Long polyethylene strips under a conveyor belt grow and shrink with the weather, by up to 5 mm each way at their ends. They must stay down but be free to slide. Design the small piece that goes between each M6 button-head screw and the plastic.

The strip lies on a steel runner, which is height zero. The slot in it is 9.5 mm wide. From 3.5 mm up, the slot opens into a recess 15 mm wide. The strip's top is at 10 mm, and the belt slides over it, so nothing may stand higher. The screw's head is 10.5 mm across and 3.3 mm high, and it will be tightened fully. It sees wash water and some broken glass. There are 35 in each machine, 525 a year.

If the screw clamped the plastic, the strip would buckle as it warmed. So the screw clamps this bush against the runner, and the bush only keeps the strip from lifting.

The body is 9 mm across, half a millimetre less than the slot, and 5 mm high. A flange 14 mm across and 1.2 mm thick reaches over the recess floor. Its underside is at 3.8 mm, which leaves 0.3 mm above the plastic however hard the screw is tightened. The screw's head ends at 8.3 mm, 1.7 mm below the belt.

The bore is 6.6 mm, the normal clearance for M6, and leaves a 1.2 mm wall. At 525 a year it suits the lathe: turned, drilled and parted off the bar in one go. I choose 303 stainless because it cuts freely and stands wash water.

The model, in CadQuery:

```python
"""Slide bush. Screwed down tight, it leaves 0.3 between its flange and the polyethylene."""

import cadquery as cq

CLEAR = {4: 4.5, 5: 5.5, 6: 6.6, 8: 9, 10: 11, 12: 13.5}  # ISO 273, medium
SLIDE_D = 9
SLIDE_FLANGE_D = 14
SLIDE_FLANGE_T = 1.2
SLIDE_H = 5

bush = (
    cq.Workplane("XY")
    .circle(SLIDE_D / 2)
    .extrude(SLIDE_H)
    .faces(">Z")
    .workplane()
    .circle(SLIDE_FLANGE_D / 2)
    .extrude(-SLIDE_FLANGE_T)
    .faces(">Z")
    .workplane()
    .hole(CLEAR[6])
)

result = bush
```
